A shuttle's plastic nose panel needs firm fixing points on the aluminium equipment bay behind it. Design the piece that joins the two at each point.

- Bay: an upright wall of 4 mm aluminium that can be welded. Its outer face is y = 0; x runs forward from the fixing.
- Panel: 3 mm thick, and upright like the wall, but turned 20° to it, closing toward it going forward. At x = 0 its inner face is 58.8 mm from the wall.
- The M6 fixing screw goes in from outside, square to the panel, and meets its outer face at x = 0.
- Fixings are needed on the left and right of the vehicle.
- Load: the panel with its fittings weighs about 3.5 kg on four fixings, so about 26 N each at 3 g.
- Road spray reaches the place.
- 1,200 pieces a year.

Because the load is only 26 N, access and fit decide this piece. It is a small block laser-cut from 12 mm plate of 6061-T6, which welds to the bay's aluminium wall.

The foot on the wall is 45 mm long, for the weld, and the block narrows to 30 mm at the panel. Its outer end is cut at the panel's 20°, so the panel lies flat on it and the screw does not bend it.

The M6 thread enters this end squarely, 15 mm deep, which is two and a half diameters. In 12 mm plate it leaves 3 mm of metal on either side. The thread lies in the middle of the thickness, so the same block, turned over, serves the other side of the vehicle.

CAD program (OpenSCAD, mm):

```openscad
/*
Nose block. Welded to the bay's wall; the nose panel (the "cheek" below) is screwed to its slanted end.

Drawn where it sits in the vehicle: the wall's outer face is y = 384 and the fixing is x = 1690. The block's underside is z = 0.
*/

$fn = 96;

NOSE_T = 3;
CHEEK = [1830, 395];
CHEEK_DRAFT = 20;
BAY_Y = 384;
NOSE_SCREW_X = 1690;
NOSE_BLOCK_T = 12;
eps = 0.01;

// A blind thread with its core hole.
module tapped(d, depth, pitch) {
    translate([0, 0, -eps]) {
        cylinder(d = d, h = depth + eps);
        cylinder(d = d - pitch, h = depth + 2 * pitch + eps);
    }
}

function cheek_y(x) = CHEEK[1] + (CHEEK[0] - x) * tan(CHEEK_DRAFT);

function face(x) = cheek_y(x) - NOSE_T / cos(CHEEK_DRAFT) - 0.03;

// Where the screw meets the panel's outer face, z outward.
module nose_screw(z) {
    translate([NOSE_SCREW_X, cheek_y(NOSE_SCREW_X), z])
        rotate([-90, 0, -CHEEK_DRAFT])
            children();
}

x = NOSE_SCREW_X;

difference() {
    linear_extrude(NOSE_BLOCK_T)
        polygon([
            [x - 30, BAY_Y],
            [x + 15, BAY_Y],
            [x + 15, face(x + 15)],
            [x - 15, face(x - 15)]
        ]);

    nose_screw(NOSE_BLOCK_T / 2)
        translate([0, 0, -(NOSE_T + 0.03 * cos(CHEEK_DRAFT))])
            rotate([180, 0, 0])
                tapped(6, 15, 1);
}
```
